A robot arm hangs from the side of its shoulder's lift reducer, and this piece joins the two. With the lift axis as y and z up, the reducer's output faces −y at y = −27.5 mm, with a 38 mm pilot that ends there and stands 1.5 mm out of the fixed drive, and six M4 on a 27 mm circle; the arm begins with a flat 61.5 mm flange at z = −38 mm, centred on x = y = 0, from which a 26 mm motor stands 5 mm proud. The piece swings through 90° round a fixed drive of 31 mm radius, which narrows to 24.5 mm behind y = −18; the loaded arm bends it with 12 N m in either direction, a knock with 50 N m, and 40 are made a year.

The arm's load arrives on one side and must turn the corner onto a flange below the drive. I mill an L from solid 6061: a 7 mm cheek, 42 mm wide, and a 6 mm foot. Across the lowest reducer screw, the weakest section, recess and countersink leave about 220 mm³, so the knock gives 50,000 / 220 = 227 MPa, below the yield strength of about 275 MPa.

The foot has only 7 mm between the flange and the drive, so 6 mm leaves 1 mm to swing. It forks round the motor with a 27 mm slot. That lets it reach forward to two countersunk M5, 24 mm from the two M5 in the thick heel; with the heel's row alone, the joint would have little to resist front-to-back bending.

The heel is 12 mm high, for thread length, and clears the narrow part of the drive by 1.5 mm. Two 3 mm dowels fix the position. A 1 mm recess takes the pilot and leaves the cheek 0.5 mm clear of the fixed drive's end, and the six M4 are countersunk from outside.

The model, in CadQuery:

```python
"""Arm cheek. Its forked foot reaches round the twist motor, so that four screws share the arm's moment."""

import cadquery as cq

CLEARANCE = {4: 4.5, 5: 5.5}
LEAD_IN = 0.4


def countersink(body, d, depth):
    """Clearance holes with a 90 degree countersink, at the points on the stack."""
    return body.cskHole(CLEARANCE[d], 2.24 * d, 90, depth)


REDUCER_L = 26.5
OUTPUT_D = 38
OUTPUT_BOLTS_D = 27
LIFT_FACE = -1
LIFT_OUTPUT = LIFT_FACE - REDUCER_L
CHEEK_T, CHEEK_R, HEEL_Y, HEEL_TOP, CHEEK_FOOT_T, CHEEK_FOOT_HALF, CHEEK_TOE = 7, 21, -19, -26, 6, 31, 8
CHEEK_INNER = LIFT_OUTPUT + 1
HEEL_SCREWS, TOE_SCREWS, CHEEK_DOWELS = [(7, -23), (-7, -23)], [(21, 1), (-21, 1)], [(15, -22.5), (-15, -22.5)]
SPINDLE_TOP = -38
GEARHEAD_D = 26

foot_top, outer = SPINDLE_TOP + CHEEK_FOOT_T, CHEEK_INNER - CHEEK_T
inner_plane = cq.Workplane("XZ", origin=(0, CHEEK_INNER, 0))
outer_plane = cq.Workplane("XZ", origin=(0, outer, 0))
bottom_plane = cq.Workplane("XY", origin=(0, 0, SPINDLE_TOP))
foot_plane = cq.Workplane("XY", origin=(0, 0, foot_top))

heel = cq.Workplane("XY", origin=(0, CHEEK_INNER, SPINDLE_TOP)).box(
    2 * CHEEK_R, HEEL_Y - CHEEK_INNER, HEEL_TOP - SPINDLE_TOP, centered=(True, False, False)
)

half = [(CHEEK_R, outer), (CHEEK_FOOT_HALF, -CHEEK_TOE), (CHEEK_FOOT_HALF, CHEEK_TOE)]
gearhead = (
    cq.Workplane("XY", origin=(0, 0, SPINDLE_TOP))
    .center(0, CHEEK_TOE)
    .slot2D(2 * CHEEK_TOE + GEARHEAD_D + 1, GEARHEAD_D + 1, 90)
    .extrude(CHEEK_FOOT_T)
)
foot = (
    cq.Workplane("XY", origin=(0, 0, SPINDLE_TOP))
    .polyline(half + [(-x, y) for x, y in half[::-1]])
    .close()
    .extrude(CHEEK_FOOT_T)
    .cut(gearhead)
)

cheek = (
    cq.Workplane("XZ", origin=(0, CHEEK_INNER, 0))
    .moveTo(-CHEEK_R, SPINDLE_TOP)
    .lineTo(CHEEK_R, SPINDLE_TOP)
    .lineTo(CHEEK_R, 0)
    .threePointArc((0, CHEEK_R), (-CHEEK_R, 0))
    .close()
    .extrude(CHEEK_T)
    .union(heel)
    .union(foot)
)

# seat of the reducer's output
cheek = (
    cheek.copyWorkplane(inner_plane)
    .circle(OUTPUT_D / 2)
    .cutBlind(1)
    .edges(cq.selectors.NearestToPointSelector((0, CHEEK_INNER, 0)))
    .chamfer(LEAD_IN)
)
cheek = countersink(cheek.copyWorkplane(outer_plane).polarArray(OUTPUT_BOLTS_D / 2, 30, 360, 6), 4, CHEEK_T)

# heel screws, toe screws and dowels
cheek = cheek.copyWorkplane(bottom_plane).pushPoints(HEEL_SCREWS).circle(5 / 2).cutBlind(HEEL_TOP - SPINDLE_TOP)
cheek = countersink(cheek.copyWorkplane(foot_plane).pushPoints(TOE_SCREWS), 5, CHEEK_FOOT_T)
cheek = (
    cheek.copyWorkplane(bottom_plane)
    .pushPoints(CHEEK_DOWELS)
    .circle(3 / 2)
    .cutBlind(HEEL_TOP - SPINDLE_TOP)
    .faces("<Z")
    .edges(cq.selectors.RadiusNthSelector(0))
    .chamfer(LEAD_IN)
)

result = cheek
```
